Leads rise from inside a motor into its terminal box through windows in a cast floor. Their insulation must not chafe on the metal. Heights are from the box's top face, sideways sizes from the window's centre.

- Floor: the outside of a 36 mm radius cylinder whose axis lies 43.5 mm below the top face, along the motor. The wall's underside lies at a radius of 33.8 to 34.2 mm about the same axis.
- Window: 22 × 10 mm at −5 mm, the long side across the motor, tapering by 3° downwards, corners 2 mm.
- Above: a plate with its underside at −2.5 mm, cut out 10.2 mm to each side and 4.2 mm towards one end, and open at the other. It can hold the part down.
- Front window: three 2.1 mm leads with lugs 8 mm wide, and apart from them two sensor leads with a plug of 4.4 × 5.3 mm. Rear window: ten thin leads with a plug of 10.4 × 5.3 mm. Lugs and plugs are already on.
- Oil mist, up to about 90 °C.
- 20,000 a year, one type for both windows.

One moulding in NBR can line the window, sit on the curved floor and be held without fasteners. The lower part fills the tapered window and reaches just through the wall, so its lower edge is covered too. A shoulder stands out 1 mm all round and is hollowed to the floor's 36 mm radius. Its top is flat at −2.2 mm, so the plate above squeezes it by 0.3 mm on three sides and keeps it down.

With walls a little over 1 mm thick in the tapered window, a space of 19.2 × 7.2 mm remains. I divide it by a 1.4 mm web into holes 12.8 and 5 mm wide. The large one passes the phase lugs one after another, or the ten-way plug. The small one passes the sensor's plug and keeps its leads apart from the phases. At the rear window the small hole stays empty, which costs less than a second mould.

The shape has no undercut, and the mould parts at the flat top.

CAD program (CadQuery, mm):

```python
"""Lead grommet. Lines a window: its shoulder lies on the curved floor, and the plate above holds it down"""

import cadquery as cq

PEDESTAL_H = 43.5
FLOOR_R = 36  # the cast floor, about the motor's axis
WINDOW_W = 22
WINDOW_L = 10
GROMMET_WALL, GROMMET_LIP, GROMMET_FOOT, GROMMET_SQUEEZE, SENSOR_HOLE = 1.4, 1, 33.6, 0.3, 5  # the thermistor's leads have a hole of their own
BOSS_Z = -2.5


def rounded(width, length, radius):
    return cq.Sketch().rect(width, length).vertices().fillet(radius)


def window():
    return (
        cq.Workplane("XY", origin=(0, 0, -5))
        .placeSketch(rounded(WINDOW_W, WINDOW_L, 2))
        .extrude(-10, taper=3)
    )


def floor(radius):
    return (
        cq.Workplane("XZ", origin=(0, 0, -PEDESTAL_H))
        .circle(radius)
        .extrude(WINDOW_W / 2, both=True)
    )


GROMMET_HOLE = (WINDOW_W - 2 * GROMMET_WALL, WINDOW_L - 2 * GROMMET_WALL)
LEAD_HOLE = GROMMET_HOLE[0] - GROMMET_WALL - SENSOR_HOLE
LEAD_HOLE_X, SENSOR_HOLE_X = (LEAD_HOLE - GROMMET_HOLE[0]) / 2, (GROMMET_HOLE[0] - SENSOR_HOLE) / 2

grommet = (
    cq.Workplane("XY", origin=(0, 0, BOSS_Z + GROMMET_SQUEEZE))
    .placeSketch(rounded(WINDOW_W + 2 * GROMMET_LIP, WINDOW_L + 2 * GROMMET_LIP, 2 + GROMMET_LIP))
    .extrude(-10, taper=0.5)
    .cut(floor(FLOOR_R))
    .union(window())
    .cut(floor(GROMMET_FOOT))
)
for x, wide in ((LEAD_HOLE_X, LEAD_HOLE), (SENSOR_HOLE_X, SENSOR_HOLE)):
    grommet = grommet.cut(
        cq.Workplane("XY", origin=(x, 0, 0))
        .placeSketch(rounded(wide, GROMMET_HOLE[1], 1))
        .extrude(-15)
    )

result = grommet
```
